Sintered magnet discs, 45 mm in diameter and 20 mm thick, are magnetized in the upright bore of a pulse coil. They are brittle and may crack in the pulse. We need a loose cover that drops over the disc and catches splinters.

The disc sits in a round carrier and stands 12 mm above its rim. The carrier is 55.5 mm in diameter, runs in a 56 mm bore, and holds the disc in a 45.5 mm pocket. The cover must rest on the disc by its own weight, and must not rub on the bore as the carrier travels 80 mm up and down. At the top of that stroke the carrier's rim is 6.5 mm above the loading surface, and the operator lifts the cover off by hand.

The field reaches about 3.6 T, once every 10 s for a full shift. Nothing limits the height above the disc. We build 40 a year.

The cover sits inside a pulsed coil and on a fresh magnet, so it can be neither conductive nor magnetic: a metal cup would carry eddy currents, and a steel one would also cling to the disc. I turn it from acetal bar, since it is round throughout and 40 a year pay for no mould.

The pocket is 45.5 mm wide, 0.25 mm clear of the disc all round, and 11 mm deep. The disc stands 12 mm proud, so the cover rests on the disc and its rim stops 1 mm above the carrier. A pocket deeper than 12 mm would rest on the carrier instead.

The outside is 54 mm, which leaves 1 mm to the bore all round. Carrier, disc and cover can each sit 0.25 mm off centre, 0.75 mm together, so the cover still clears the bore.

That leaves a 4.25 mm wall. The floor is 7 mm thick and the whole cup 18 mm high, which gives fingers a side to hold. The outer edges and the pocket's mouth have 1 mm chamfers; the one at the mouth guides the cover onto the disc.

The part in build123d (millimetres):

```python
"""Nest lid. Drops over the blank, and catches splinters. Drawn mouth up; in use it is turned over."""

from build123d import *

EDGE = 0.5
BLANK_D = 45
POCKET_D = BLANK_D + 0.5
LID_D = 54
LID_H = 18
LID_POCKET = 11
UP = (Align.CENTER, Align.CENTER, Align.MIN)
outside = LID_D
height = LID_H
depth = LID_POCKET

with BuildPart() as cup:
    Cylinder(outside / 2, height, align=UP)
    with Locations((0, 0, height)):
        Hole(POCKET_D / 2, depth)
    chamfer(cup.edges().group_by(Axis.Z)[0] + cup.edges().group_by(Axis.Z)[-1], 2 * EDGE)

result = cup.part
```
